Welding fixtures bolt to the underside of a tube frame that turns. This part gives them their seat and threads across each end of the frame.

- It is welded to the flat underside of a tube 50 mm wide with a 5 mm wall.
- It fits between two side strips 700 mm apart. All the strips must end in one flat plane, 10 mm below the tubes.
- Fixture screws are M10, at 150 and 300 mm either side of the middle. Over each, the tube's lower wall has a 16 mm hole that clears the screw's tip.
- It helps to carry 500 A of welding current from fixture to frame.
- Nothing may stand out below the seating plane.
- The frame turns over, so the screws also hang the load, 500 kg in all over many screws.
- 400 a year.

Welding will pull any strip out of flat, so the seat has to be made afterwards. I saw 700 mm of 50 × 12 flat bar in S235, weld it on, and mill 2 mm off together with the side strips. That leaves the 10 mm asked for, in one plane with its neighbours.

The threads are why a strip is needed at all. An M10 in the tube's own 5 mm wall would hold by half a diameter, while here it has a full one. The four holes go right through, so screws of different lengths fit, and they are tapped after facing so that welding can't distort them.

The bar is as wide as the tube and gives the broadest seat that doesn't overhang. Its milled face is masked when the frame is painted, as bare steel must carry the current.

The model, in FreeCAD:

```python
"""End strip."""

import FreeCAD as App
import Part
from FreeCAD import Vector

FRAME_W = 800
TUBE_W = 50
STRIP_T = 10
END_STRIP_L = FRAME_W - 2 * TUBE_W
FIXTURE_THREAD, FIXTURE_PITCH = 10, 150  # holes for the fixtures
END_HOLES = [(FIXTURE_PITCH * k, 0) for k in (-2, -1, 1, 2)]


def bore(shape, points, d, start, end):
    """Holes along z through the part that is being built."""
    return shape.cut([Part.makeCylinder(d / 2, end - start, Vector(x, y, start)) for x, y in points])


length = END_STRIP_L
holes = END_HOLES

strip = Part.makeBox(length, TUBE_W, STRIP_T, Vector(-length / 2, -TUBE_W / 2, -STRIP_T / 2))
strip = bore(strip, holes, FIXTURE_THREAD, -STRIP_T / 2, STRIP_T / 2)

result = strip
Part.show(result)
```
